This plate closes the bottom of a soil drill's moving frame and holds the foot of its feed screw. Positions are from the screw's axis, x to the rear, y across.

- Two uprights of 20 × 20 × 3 aluminium tube stand on it at x = -80, y = ±88.
- Screw support: 28 mm pilot, four M3 screws on a 35 mm circle at 45°, flange on top. It passes 400 N up or down, 800 N at the peak.
- Two 10 mm guide rods stand at x = 0, y = ±63, with M5 threads in their ends.
- A sensor strip stands at x = 25, y = 45, held by one M4 screw from below.
- A 22 mm aluminium tube round the auger hangs from it at x = 45, y = 0. It carries the sample cup, which the frame's lift presses on the ground with up to about 220 N, half the weight of the 44 kg rover; more would raise the rover's tail. When the screw pulls up a stuck auger, the cup takes that force as well.
- Outdoors, in falling soil and dust. One is needed a year.

The screw's force acts 80 mm behind the uprights, so the plate works as a short cantilever. I take 6 mm 6061-T6, which can be welded to the uprights and to the auger's tube.

The outline is widest at the uprights, 196 mm, and narrows toward the auger, where the moment is smaller. Its edges stay at y = ±98 as far back as x = -70, so that the uprights' whole wall can be welded: if they ran in from the front corners, the rear outer corner of each upright would hang 3.3 mm over the edge, more than the tube's 3 mm wall. For the same reason the front corners are rounded by only 1 mm. A window of 44 × 124 mm removes about 88 g where nothing mounts. It leaves a 35 mm band on each side at its front edge, 66 mm from the screw. There 400 N gives 400 × 66 / (70 × 6² / 6) = 63 MPa. The 800 N peak doubles that to 126 MPa, more than the yield of about 115 MPa that 6061 keeps beside a weld. The guide rods tie the plate to the top of the frame and take a share; whether that is enough at the peak has to be tested.

The cup makes it worse. When the screw pulls a stuck auger with 400 N, the ground pushes up on the tube with as much as 620 N, 111 mm from the same edge. That gives (620 × 111 - 400 × 66) / (70 × 6² / 6) = 101 MPa, only 12% under the yield, and 144 MPa at the 800 N peak. So the test has to pull at the peak with the cup on the ground. If the plate yields, 8 mm instead of 6 mm brings the 144 MPa down to 81 MPa.

The plate is laser-cut. The 28 mm seat is then bored with 0.03 mm of play, since it centres the screw, and the four M3 holes are tapped in the plate.

The part in CadQuery (millimetres):

```python
"""Drill foot plate. x is measured from the rover's front: the screw's axis stands at x = 887, y = 0. The underside lies on z = 0."""

import cadquery as cq

PROFILE = 20
PLATE = 6
BRACKET_X = 780
SLIDE_Y = 88
SLIDE_H = 17
FRAME_X = BRACKET_X + SLIDE_H + PROFILE / 2
SUPPORT_PILOT = 28
SUPPORT_PCD = 35
FEED_X = 887
ROD_Y = 63
STRIP_AT = (912, 45)
AUGER_X = 932
GUIDE_TUBE_D = 22
SLIP = 0.03
CLEAR = {3: 3.4, 4: 4.5, 5: 5.5, 6: 6.6}


def both(points):
    """The points and their mirror images across the x axis."""
    return [(x, side * y) for x, y in points for side in (1, -1)]


front, rear, half = FRAME_X - PROFILE / 2, FRAME_X + PROFILE / 2, SLIDE_Y + PROFILE / 2  # the uprights' outer faces

# It narrows only behind the uprights, so that their whole wall can be welded
plate = (
    cq.Workplane("XY")
    .polyline([
        (front, -half),
        (rear, -half),
        (FEED_X, -half + 15),
        (AUGER_X + 22, -20),
        (AUGER_X + 22, 20),
        (FEED_X, half - 15),
        (rear, half),
        (front, half),
    ])
    .close()
    .extrude(PLATE)
)
plate = plate.edges("|Z").filter(lambda e: abs(e.Center().x - FEED_X) < 0.1).fillet(20)
plate = plate.edges("|Z and >X").fillet(6)
plate = plate.edges("|Z and <X").fillet(1)

window_x = (FRAME_X + 14, FEED_X - 22)
window = (
    cq.Workplane("XY")
    .center(sum(window_x) / 2, 0)
    .rect(window_x[1] - window_x[0], 2 * 62)
    .extrude(PLATE)
    .edges("|Z")
    .fillet(8)
)

plate = (
    plate.cut(window)
    .faces(">Z")
    .workplane(origin=(0, 0, 0))
    .pushPoints(both([(FRAME_X, SLIDE_Y), (FEED_X, ROD_Y)]))
    .hole(CLEAR[5])
    .pushPoints([STRIP_AT])
    .hole(CLEAR[4])
    .pushPoints([(FEED_X, 0)])
    .hole(SUPPORT_PILOT + SLIP)
    .pushPoints([(AUGER_X, 0)])
    .hole(GUIDE_TUBE_D + 0.2)
    .center(FEED_X, 0)
    .polarArray(SUPPORT_PCD / 2, 45, 360, 4)
    .hole(3)
)

result = plate
```
